A prosthetic thumb swings in a steel yoke on two short pins, one from each side. Depths are measured inward from the yoke's outer face.

- Yoke arm: tapped M4 × 0.5, 2.85 mm thick, with a round outer seat of 6.2 mm diameter. Another pin's head, 4.4 mm across, sits 6.2 mm away.
- Thumb: a bronze bush of 3.0 mm bore, from 3.0 to 5.1 mm deep.
- Load: 255 N across each pin, when the thumb's pad bears 50 N.
- Motion: 50° back and forth, greased; sweat gets in.
- The pins must come out from outside with a hand tool, for service.
- Quantity: 4,000 a year.

The pin is a cantilever that also has to be a bearing surface, so I turn it from 420, harden it and grind it. Hardened steel on bronze wears the bush, which is the cheaper piece.

The plain tip is 2.95 mm in diameter and ends 5.05 mm deep, inside the bush. The load acts about 1.1 mm from the yoke, so bending is 255 × 1.1 / 2.52 = 111 MPa. The bush sees about 46 MPa.

Behind the tip is the M4 × 0.5 thread, with a 1 mm relief under the head so that it seats fully. The head is 5.6 mm across and 1.2 mm high. It fits the seat and leaves about 1.2 mm to the next head. A 1.5 mm hexagon socket takes the key. The bush drags the pin both ways as the thumb moves, and could unscrew it, so low-strength thread locker goes on the clean, grease-free thread; the key can still turn the pin out.

The part in CadQuery (millimetres):

```python
"""Trunnion pin. Hardened and ground. It is screwed home in the steel yoke with a 1.5 mm key, and comes out for service"""

import math
import cadquery as cq

PLAY = 0.05
JOURNAL = 3
THUMB_LINK_Y = 5.15
YOKE_IN = 6.3
YOKE_PAD = THUMB_LINK_Y + 4
PIN_D = JOURNAL - PLAY
PIN_END = 4.1
PIN_THREAD = 4
PIN_HEAD = 5.6
PIN_HEAD_HIGH = 1.2
PIN_RELIEF = 1
PIN_KEY = 1.5


def spin(profile):
    """Revolves a profile of (diameter, z) about the Z axis."""
    points = [(d / 2, z) for d, z in profile]
    return cq.Workplane("XZ").polyline(points).close().revolve(360, (0, 0), (0, 1))


def drill(d, depth, z):
    """A drilled hole up from z, with the drill's point."""
    return spin([(0, z), (d, z), (d, z + depth), (0, z + depth + 0.3 * d)])


def screw_pin(d, end, thread, head):
    """From the tip to the head, which seats at z = 0."""
    tip, shoulder, neck = YOKE_PAD - end, YOKE_PAD - YOKE_IN, thread - 0.7
    return spin([
        (0, tip), (d - 0.4, tip), (d, tip - 0.2), (d, shoulder),
        (thread, shoulder - 0.4), (thread, PIN_RELIEF), (neck, PIN_RELIEF), (neck, 0),
        (head, 0), (head, -PIN_HEAD_HIGH), (0, -PIN_HEAD_HIGH),
    ])


key_socket = (
    cq.Workplane("XY", origin=(0, 0, -PIN_HEAD_HIGH))
    .polygon(6, (PIN_KEY + 0.02) / math.cos(math.pi / 6))
    .extrude(PIN_HEAD_HIGH - 0.2)
)

pin = (
    screw_pin(PIN_D, PIN_END, PIN_THREAD, PIN_HEAD)
    .cut(drill(PIN_KEY, PIN_HEAD_HIGH, -PIN_HEAD_HIGH))
    .cut(key_socket)
)

result = pin
```
